Two identical arms, one above and one below, hold the lift shafts of a pipetting head. Datum is the midpoint between the shafts on the face toward the head, y rearward. The shafts, 12 mm in diameter with M5 threads in their ends, stand at x ±30 and enter the arm by 3 mm. Spring guide rods of 12 mm stand at x ±52.5 and enter nearly 5 mm. An upright 88 mm wide and 10 mm thick ends against the arm at y 59 to 69, with M5 threads at x ±30, y 64. At the datum, one arm takes a pressed 8 mm stop pin and the other a push-in buffer made for an 8 mm hole in 10 mm plate. A cover screws to M3 threads at x ±20, y −4 and 28. The lower arm carries 94 N from the springs and 100 N on the pin. The cover leaves x ±61 and y −16 to 71. 600 a year.

One drawing serves both arms, so the shaft seats above and below come from the same pattern and the shafts stand parallel. The seats are cut first, at 12.02 mm for a 12 mm shaft, and M5 countersunk screws pull the shafts to their 3 mm depth. The rods only guide springs, so their holes are looser, at 12.2 mm.

The buffer fixes the thickness at 10 mm. That is ample: 194 N acting 59 mm ahead of the upright bends a section about 88 mm wide, giving roughly 8 MPa. Aluminium 6061-T6 is therefore enough, and it keeps the carriage light.

The plate is 121 mm wide across the rods and tapers to the upright's 88 mm, which keeps it inside the cover. The centre hole is 7.98 mm, a press fit for the stop pin, and it takes the buffer's neck as well. The M5 screw heads are sunk into the outer face, and the surface is anodised.

The model, in CadQuery:

```python
"""Saddle arm. Top and bottom of the saddle; z = 0 is the face toward the head."""

import cadquery as cq

BEAM_Y = 110
BEAM_T = 15
CROSS_H = 16
SADDLE_W = 88
SADDLE_T = 10
SADDLE_HOLE = 30
SADDLE_Y = BEAM_Y + BEAM_T + CROSS_H
LIFT_X = 30
LIFT_Y = 82
LIFT_SEAT = 3
SPRING_X = 52.5
ROD_SEAT = 5
REAR_COVER_HOLES = [(x, y) for x in (-20, 20) for y in (78, 110)]
PRESS = 0.02  # holes for m6 dowels are reamed this much under size
CLEARANCE = {3: 3.4, 4: 4.5, 5: 5.5, 6: 6.6}
SIDES = (-1, 1)


rear, wide = SADDLE_Y + SADDLE_T - LIFT_Y, SPRING_X + 8
part = (
    cq.Workplane("XY")
    .polyline([(-wide, -13), (wide, -13), (wide, 13), (SADDLE_W / 2, rear + 1.2), (-SADDLE_W / 2, rear + 1.2), (-wide, 13)])
    .close()
    .extrude(SADDLE_T)
    .edges("|Z")
    .edges("not >Y")
    .fillet(6)
)
part = (
    part.faces("<Z")
    .workplane(origin=(0, 0, 0))
    .pushPoints([(s * LIFT_X, 0) for s in SIDES])
    .hole(12.02, LIFT_SEAT)
    .faces("<Z")
    .workplane(origin=(0, 0, 0))
    .pushPoints([(s * SPRING_X, 0) for s in SIDES])
    .hole(12.2, ROD_SEAT)
)
part = (
    part.faces(">Z")
    .workplane(origin=(0, 0, SADDLE_T))
    .pushPoints([(s * x, y) for s in SIDES for x, y in ((LIFT_X, 0), (SADDLE_HOLE, rear - SADDLE_T / 2))])
    .cskHole(CLEARANCE[5], 2 * 1.12 * 5, 90)
    .faces(">Z")
    .workplane(origin=(0, 0, SADDLE_T))
    .hole(8 - PRESS)
    .faces(">Z")
    .workplane(origin=(0, 0, SADDLE_T))
    .pushPoints([(x, y - LIFT_Y) for x, y in REAR_COVER_HOLES])
    .hole(3)
)

result = part
```
